- Joins the lower end of a bellows to the moving stem of a vacuum interrupter, and keeps arc metal off the thin folds.
- Datum: underside of the stem's collar, z = 0, pointing towards the tube's moving end.
- Stem: a 19 mm shank below a 24.5 mm collar.
- Bellows: 37 mm outside. Its plain cuff, 1.5 mm long, begins at z = 0.4.
- Vacuum outside the bellows, air inside: 0.1 MPa, about 80 N, on the closure between cuff and stem.
- The part rises up to 7 mm with the stem. The end wall above is at z = 41.8 when closed.
- A fixed screen with a 42.2 mm opening begins at z = 30.8 when closed. With the contacts 5 mm apart, the part's free edge must be hidden inside it, even after 3 mm of wear.
- Furnace at up to 900 °C.
- 30,000 a year, as light as is practical.

This is both a vacuum wall and a cover, so I draw it as one cup in 0.8 mm 304L, with no seam to leak.

The floor has a 19.1 mm hole, 0.05 mm a side on the shank for brazing, and bears against the collar. The first 3 mm is a well of 37.1 mm bore, which gives the bellows' cuff the same braze gap. The well's 0.6 mm corner stops the cuff just above the floor.

Above the well the wall widens on a 30° slope to 40.5 mm outside. That leaves 0.95 mm round the folds and 0.85 mm inside the fixed screen's opening.

The height of 34.5 mm follows from the travel. At 7 mm of lift the rim is 1.1 mm short of the end wall. With worn contacts 5 mm apart, it is still 4.9 mm inside the screen, so its plain cut edge sees no field.

The well is restruck to size, since the braze gap depends on it.

The model, in CadQuery:

```python
"""Bellows shield. It covers the bellows; while the contacts are open its rim lies inside the fixed screen, where there is no field.

z = 0 is the underside of the floor, 0.8 below the underside of the stem's collar.
"""

from math import radians, tan
import cadquery as cq

CONE_SLOPE = tan(radians(30))  # of the step above the well, 30 degrees off the axis
BEND = 2
HOOD_D, HOOD_H, HOOD_T = 40.5, 34.5, 0.8  # bellows shield
BRAZE_PLAY = 0.1
SHANK_D = 19
HOOD_HOLE = SHANK_D + BRAZE_PLAY
BELLOWS_D = 37
WELL_D = BELLOWS_D + BRAZE_PLAY
WELL_R = 0.6
HOOD_WELL = 3


def rim(z):
    """Selector of the circular edge about Z at height z."""
    return cq.selectors.NearestToPointSelector((0, 0, z))


r, well, bend = HOOD_D / 2, WELL_D / 2 + HOOD_T, BEND * HOOD_T
shoulder = HOOD_WELL + (r - well) / CONE_SLOPE

result = (
    cq.Workplane("XZ")
    .polyline([(0, 0), (well, 0), (well, HOOD_WELL), (r, shoulder), (r, HOOD_H), (0, HOOD_H)])
    .close()
    .revolve(360, (0, 0), (0, 1))
    # outside radii of the bends
    .edges(rim(shoulder)).fillet(bend + HOOD_T)
    .edges(rim(HOOD_WELL)).fillet(bend)
    .edges(rim(0)).fillet(WELL_R + HOOD_T)
    .faces(">Z").shell(-HOOD_T)
    .faces("<Z").workplane(origin=(0, 0, 0)).hole(HOOD_HOLE)
)
```
